Please design the blade for our clockwise rotors (seen from above), two to a rotor. It swings on an 8 mm boss whose axis is parallel to the shaft and 17 mm from it, so that it folds by hand and flies out straight. Hub and cap leave 5.8 mm of height, of which a slip washer below takes 0.8 mm and a spring above 0.6 mm. Hub posts stand 16.7 mm from the boss's axis at their nearest. The next rotor is close, so stay within 280 mm of the shaft. Each rotor must give 23 N at about 3,800 rpm in hover and 45 N at 5,300 rpm. It will meet dust and grass. Yearly need: 300.

A twisted blade wanted 300 times a year, each alike, justifies a small mould, and glass-filled nylon gives it stiffness and toughness.

The root is a disc 20 mm across and 4.4 mm thick, which fills the height left in the hub, with an 8.2 mm bore. The tip lies 266 mm from the shaft. Hover draws air through the disc at about 6.6 m/s. A pitch of 178 mm advances 11.3 m/s at 3,800 rpm, which leaves the blade a working angle. The twist reaches 19.5 degrees 58 mm out from the boss and falls to 6 at the tip. The blade is also widest at 58 mm, 49.5 mm in plan. Edges are 0.9 mm thick so that they fill.

At about 28 g the blade pulls 0.028 x 0.115 x 555² = 990 N at full speed, or some 20 MPa beside the bore. Bending there needs a spin test.

The model, in CadQuery:

```python
"""Clockwise blade. The origin lies on the boss's axis, 17 mm from the shaft, at half the root's height; x runs out to the tip, z up."""

import math
import cadquery as cq

BOSS_D = 8
BLADE_ROOT_D = 20
BLADE_ROOT_T = 4.4
BLADE_LAND = 0.9  # moulded edge
BLADE_ROWS = [(0, 8, -8, 3.8, 0, 0), (8, 8, -8, 3.8, 0, 0), (16, 8.5, -9, 3.8, 1, 0), (26, 10.5, -15, 3.9, 7, 0.3), (40, 14, -26, 4, 15, 0.9), (58, 15.5, -34, 3.9, 19.5, 1.4), (82, 14, -33.5, 3.6, 16, 1.5),
              (112, 11, -31, 3.2, 12.4, 1.3), (146, 8, -28, 2.8, 9.9, 1), (180, 5, -25, 2.3, 8.2, 0.8), (208, 2.5, -23, 1.9, 7.2, 0.7), (228, 0.5, -21.5, 1.6, 6.6, 0.5), (240, -2, -20.5, 1.4, 6.3, 0.4),
              (249, -9, -19.5, 1.2, 6, 0.1)]  # x, leading edge, trailing edge, thickness, angle (for 178 of pitch from x = 82 outward, less nearer the root), camber


def blade_line(row, hand, side):
    """Points from the leading to the trailing edge: the upper face (side 1), the lower (-1) or the mean line (0)."""
    x, lead, trail, thick, angle, camber = row
    peak = 0.5 - 0.15 * min(1, x / 40)
    points = []
    for s in (0, 0.04, 0.12, 0.25, 0.4, 0.55, 0.7, 0.85, 1):
        y, t = lead + s * (trail - lead), s ** (math.log(0.5) / math.log(peak))
        half = BLADE_LAND / 2 + (thick - BLADE_LAND) / 2 * (4 * t * (1 - t)) ** 0.8
        points.append(cq.Vector(x, hand * y, y * math.tan(math.radians(angle)) + 4 * camber * s * (1 - s) + side * half))
    return points


def blade_spline(points):
    return cq.Edge.makeSpline(points, parameters=[0, 0.06, 0.14, 0.26, 0.4, 0.55, 0.7, 0.85, 1])


hand = -1

sections = []
for row in BLADE_ROWS:
    upper, lower = blade_line(row, hand, 1), blade_line(row, hand, -1)
    sections.append(cq.Wire.assembleEdges([blade_spline(upper), cq.Edge.makeLine(upper[-1], lower[-1]), blade_spline(lower), cq.Edge.makeLine(lower[0], upper[0])]))

root = cq.Workplane("XY").circle(BLADE_ROOT_D / 2).extrude(BLADE_ROOT_T / 2, both=True)
bore = cq.Workplane("XY").circle(BOSS_D / 2 + 0.1).extrude(BLADE_ROOT_T, both=True)
blade = cq.Workplane(obj=cq.Solid.makeLoft(sections)).union(root).cut(bore)

result = blade
```
